Behind a toothed rack in an air cylinder we need a sliding support. The pinion pushes the rack toward the cylinder wall, and the support must take that push before the metals touch.

The cylinder's bore is 48 mm. The rack's back has a flat seat 21.5 mm from the bore's axis, 8.2 mm long in the sliding direction and about 17 mm wide, open at both sides. In its middle is a hole 3 mm across and 3 mm deep. Beside the seat the rack's back stands at least 0.3 mm clear of the bore.

Expect up to 1 kN, sliding 18.85 mm on a greased, anodised surface for 400,000 cycles. It is a wearing part and must be replaceable. Yearly need: 6,000.

The pad is a small moulded block of acetal, which runs on greased anodising without harming it.

Its footprint is 8 x 14 mm, so 1 kN gives about 9 MPa. The back is curved to a radius of 23.95 mm. That follows the bore with 0.05 mm of play, less than the rack's own 0.3 mm, so the pad always bears first. It is 2.45 mm thick in the middle and about 1.4 mm at the sides.

A peg of 3.1 mm presses into the 3 mm hole and holds the pad against the sliding drag; the seat's end walls back it up. The peg is 2.5 mm long, so it does not bottom, and its tip is chamfered to start easily. The sides have 1° of draft.

CAD program (build123d, mm):

```python
"""Rack pad. Lies in the rack's seat at z = 0, held by its peg; its back runs in the cylinder."""

from build123d import *

CYL_D = 48
SHOE_X = 21.5
SHOE_L = 8
SHOE_W = 14
PEG_D = 3
PEG_L = 2.5
PEG_PRESS = 0.1
DOWN = (Align.CENTER, Align.CENTER, Align.MAX)

with BuildPart() as pad:
    with BuildSketch():
        Rectangle(SHOE_L, SHOE_W)
    extrude(amount=CYL_D / 2 - SHOE_X, taper=1)
    with Locations((0, 0, -SHOE_X)):
        Cylinder(CYL_D / 2 - 0.05, 2 * SHOE_L, rotation=(0, 90, 0), mode=Mode.INTERSECT)
    Cylinder((PEG_D + PEG_PRESS) / 2, PEG_L, align=DOWN)
    chamfer(pad.edges().sort_by(Axis.Z)[0], 0.4)

result = pad.part
```
